Please design the body that holds a ball bearing insert on a steel rail. Datum: the rail's top face, with the shaft axis 49.2 mm above it.

- **Insert:** spherical outside, 80 mm diameter and 21 mm wide, centred on the axis. Its inner ring is 52 mm in diameter and reaches 30.2 mm to the front and 19 mm to the rear. It must swivel 2 degrees each way without spinning, and go in and out whole with hand tools.
- **Grease:** the insert takes it through a 2 mm hole, 6.5 mm in front of the middle and 45 degrees from the top. The nipple has a 1/4-28 UNF shank 5 mm long.
- **Rail:** 50 mm wide, two M14 bolts at 130 to 144 mm centres, 28 mm washers.

The shaft presses down with up to 17.8 kN, pulls up or sideways with up to 8.9 kN and pushes endways with 3.6 kN. Stay within 205 mm long and 115 mm high. It lives outdoors, at -15 to +100 °C. We need 100,000 a year.

Grey iron, sand cast base up, suits 100,000 a year and expands almost like the steel insert, so the seat keeps its grip when hot. The mould forms arch, feet, scallops and bolt slots with 1.5 degrees of draft; one core forms the sunk panels, the base relief and the loading slots.

The seat is bored to 79.99 mm, slightly tight, so the insert swivels but does not spin. Its 77.5 mm mouths trap the sphere. Two slots 25 mm wide, from the rear to the middle, let the 21 mm insert in lying flat; then it is swung upright.

A 13 mm keel under the seat takes the 17.8 kN into the rail, while the base beside it is relieved 2.5 mm. Bolt slots of 17 x 21 mm cover 130 to 144 mm, and the scallops let the washers lie flat.

The port stands at 45 degrees, 6 mm forward, and feeds a 4 mm wide groove round the seat. With 2 degrees of swivel the insert's hole still meets it.

CAD program (CadQuery, mm):

```python
"""Housing."""

import math
import cadquery as cq

BORE = 40
CENTRE_H = 49.2
BOLT_CENTRES = 137
SLOT_W, SLOT_L = 17, 21
SPHERE_D = 80
SEAT_D = SPHERE_D - 0.01  # K7, paired with its ring to 0.005 to 0.015 tight: the ring stands still and swivels at about 25 N m
LENGTH, BASE_W, CROWN_W = 184, 44, 30
FOOT_H, FOOT_CORNER = 17.5, 5  # the feet are solid under the bolts
DRAFT = 1.5
ARCH_R, FLANK_ANGLE, FLANK_FILLET = 53.5, 12, 4
TAPER_FROM = 22  # the faces lean in above this height
EDGE_R = 1
SCALLOP_R, SCALLOP_FILLET = 16.5, 2
SCALLOP_IN = 3.5  # from the slot's middle, so that an M14 washer lies flat all along the slot
PANEL_R, PANEL_ANGLE, PANEL_Y = 42.5, 6, 13.5  # the sunk panel round the bearing and between the feet
PANEL_DRAFT, RELIEF_H = 3, 2.5
KEEL_W, KEEL_FILLET = 13, 2  # a rib along the relief, milled with the feet, takes the load from under the seat into the frame
RECESS_R, RECESS_Y, RECESS_ROUND = 41, 11.5, 0.5
STEP_R, SEAT_MOUTH_D = 39.7, 77.5
LOADING_W, LOADING_FILLET = 25, 2  # two loading slots, from the rear to the middle of the seat
GROOVE_Y, GROOVE_W, GROOVE_R = 6, 4, 41  # grease groove round the seat
PORT_ANGLE, SPOT_D, SPOT_DEEP = 45, 11, 1  # the nipple stands on a spot face
PORT_D = 6.35
PORT_DRILL, PORT_THREAD, PORT_DEEP, PASSAGE_D = 5.5, 7, 9, 3
OUTER_W = 21
AXIS_PLANE = cq.Plane.named("XZ", (0, 0, CENTRE_H))  # its z points along the shaft, to the front
PORT_PLANE = cq.Plane(
    cq.Location((0, -GROOVE_Y, CENTRE_H))
    * cq.Location((0, 0, 0), (0, 1, 0), PORT_ANGLE)
    * cq.Location((0, 0, ARCH_R - SPOT_DEEP))
)


def tan(degrees):
    return math.tan(math.radians(degrees))


def polar(radius, degrees):
    return radius * math.cos(math.radians(degrees)), radius * math.sin(math.radians(degrees))


def flank(radius, lean, z):
    """Half the width between an arch's flanks at height z."""
    x, rise = polar(radius, lean)
    return x + (CENTRE_H + rise - z) * tan(lean)


def arch(workplane, radius, lean, floor):
    """A round top about the shaft, with tangent flanks that spread down to the floor."""
    x, rise = polar(radius, lean)
    z = CENTRE_H + rise
    toe = flank(radius, lean, floor)
    return (
        workplane.moveTo(x, z)
        .lineTo(toe, floor)
        .lineTo(-toe, floor)
        .lineTo(-x, z)
        .threePointArc((0, CENTRE_H + radius), (x, z))
        .close()
    )


def housing_body():
    """The arch and its feet, with scallops and bolt slots: all that the mould itself forms."""
    top = CENTRE_H + ARCH_R
    knee = BASE_W / 2 - TAPER_FROM * tan(DRAFT)
    lean = (knee - CROWN_W / 2) / (top - TAPER_FROM)

    scallop = (
        cq.Workplane(obj=cq.Solid.makeCone(SCALLOP_R, SCALLOP_R + top * tan(DRAFT), top))
        .faces("<Z").edges().fillet(SCALLOP_FILLET)
        .translate((BOLT_CENTRES / 2 - SCALLOP_IN, 0, FOOT_H))
    )
    scallops = scallop.union(scallop.rotate((0, 0, 0), (0, 0, 1), 180))

    side = (
        arch(cq.Workplane("XZ", origin=(0, BASE_W, 0)), ARCH_R, FLANK_ANGLE, 0)
        .extrude(2 * BASE_W)
        .union(cq.Workplane().box(LENGTH + 2, 2 * BASE_W, FOOT_H, centered=(True, True, False)))
        .edges("|Y")
        .filter(lambda e: abs(e.Center().z - FOOT_H) < 0.01 and abs(e.Center().x) < LENGTH / 2)
        .fillet(FLANK_FILLET)
    )

    low = knee + lean * TAPER_FROM
    high = low - lean * (top + 1)
    faces = (
        cq.Workplane("YZ", origin=(-LENGTH, 0, 0))
        .polyline([(-low, 0), (low, 0), (high, top + 1), (-high, top + 1)])
        .close()
        .extrude(2 * LENGTH)
    )

    def is_upper(e):
        centre = e.Center()
        crease = e.geomType() == "LINE" and e.Length() > 2 * ARCH_R
        return centre.z > FOOT_H - 0.1 and not crease and (abs(centre.y) > 1 or abs(centre.x) > LENGTH / 2 - 1)

    def is_slot_mouth(e):
        centre = e.Center()
        return (
            abs(centre.z - FOOT_H) < 0.01
            and abs(abs(centre.x) - BOLT_CENTRES / 2) < SLOT_L / 2
            and abs(centre.y) < SLOT_W / 2 + 1
        )

    body = (
        cq.Workplane()
        .placeSketch(cq.Sketch().rect(LENGTH, BASE_W).vertices().fillet(FOOT_CORNER))
        .extrude(top + 1, taper=DRAFT)
        .intersect(side)
        .intersect(faces)
    )
    body = body.edges().filter(is_upper).fillet(EDGE_R)  # round the faces and the feet
    body = (
        body.cut(scallops)
        .faces("%CONE").edges()
        .filter(lambda e: e.Center().z > FOOT_H + SCALLOP_FILLET and e.geomType() != "CIRCLE")
        .fillet(EDGE_R)
    )
    slots = (
        cq.Workplane()
        .pushPoints([(BOLT_CENTRES / 2, 0), (-BOLT_CENTRES / 2, 0)])
        .slot2D(SLOT_L, SLOT_W)
        .extrude(FOOT_H, taper=-DRAFT)
    )
    return body.cut(slots).edges().filter(is_slot_mouth).fillet(EDGE_R / 2)


def housing_hollow():
    """Panels, recesses, relief and loading slots: all that the core forms."""
    half = LOADING_W / 2
    reach = math.sqrt(RECESS_R**2 - half**2)
    loading = (
        cq.Workplane(AXIS_PLANE)
        .moveTo(-reach, -half)
        .lineTo(reach, -half)
        .threePointArc((RECESS_R, 0), (reach, half))
        .lineTo(-reach, half)
        .threePointArc((-RECESS_R, 0), (-reach, -half))
        .close()
        .extrude(-BASE_W / 2)
        .edges().fillet(LOADING_FILLET)
    )

    panel = arch(cq.Workplane("XZ", origin=(0, -PANEL_Y, 0)), PANEL_R, PANEL_ANGLE, -BASE_W)
    panel = (
        arch(panel.workplane(offset=BASE_W / 2), PANEL_R + BASE_W / 2 * tan(PANEL_DRAFT), PANEL_ANGLE, -BASE_W)
        .loft(ruled=True)
        .faces(">Y").edges().fillet(EDGE_R)
    )

    recess = cq.Workplane(AXIS_PLANE).workplane(offset=RECESS_Y).circle(RECESS_R).extrude(BASE_W / 4)
    step = cq.Workplane(AXIS_PLANE).workplane(offset=OUTER_W / 2).circle(STEP_R).extrude(BASE_W / 4)

    relief_top = flank(PANEL_R, PANEL_ANGLE, RELIEF_H)
    relief_toe = flank(PANEL_R, PANEL_ANGLE, -BASE_W)
    relief = (
        cq.Workplane("XZ", origin=(0, -KEEL_W / 2, 0))
        .polyline([(-relief_toe, -BASE_W), (relief_toe, -BASE_W), (relief_top, RELIEF_H), (-relief_top, RELIEF_H)])
        .close()
        .extrude(BASE_W / 2)
        .faces(">Y").edges(">Z").fillet(KEEL_FILLET)
    )

    return (
        panel.union(recess)
        .union(step)
        .edges("%CIRCLE").filter(lambda e: abs(e.radius() - RECESS_R) < 0.01).fillet(RECESS_ROUND)
        .union(relief)
        .mirror("XZ", union=True)
        .union(loading)
    )


# the panels' rims lie well inside the arch's own outline
inside = ARCH_R - 4
rim_box = cq.selectors.BoxSelector(
    (-inside, -BASE_W, -1), (inside, BASE_W, CENTRE_H + inside), boundingbox=True
)
housing = (
    housing_body()
    .cut(housing_hollow())
    .edges(rim_box)
    .filter(lambda e: abs(e.Center().y) > PANEL_Y + EDGE_R and e.BoundingBox().zlen > FOOT_H)
    .fillet(EDGE_R / 2)
)

housing = (
    housing.cut(cq.Workplane(AXIS_PLANE).sphere(SEAT_D / 2))
    .cut(cq.Workplane(AXIS_PLANE).cylinder(BASE_W, SEAT_MOUTH_D / 2))
    .cut(cq.Workplane(AXIS_PLANE).workplane(offset=GROOVE_Y).cylinder(GROOVE_W, GROOVE_R))
    .cut(cq.Workplane(PORT_PLANE).circle(SPOT_D / 2).extrude(2 * SPOT_DEEP))
    .cut(cq.Workplane(PORT_PLANE).circle(PORT_D / 2).extrude(-PORT_THREAD))
    .cut(cq.Workplane(PORT_PLANE).circle(PORT_DRILL / 2).extrude(-PORT_DEEP))
    .cut(cq.Workplane(PORT_PLANE).circle(PASSAGE_D / 2).extrude(-(ARCH_R - BORE / 2)))
)

result = housing
```
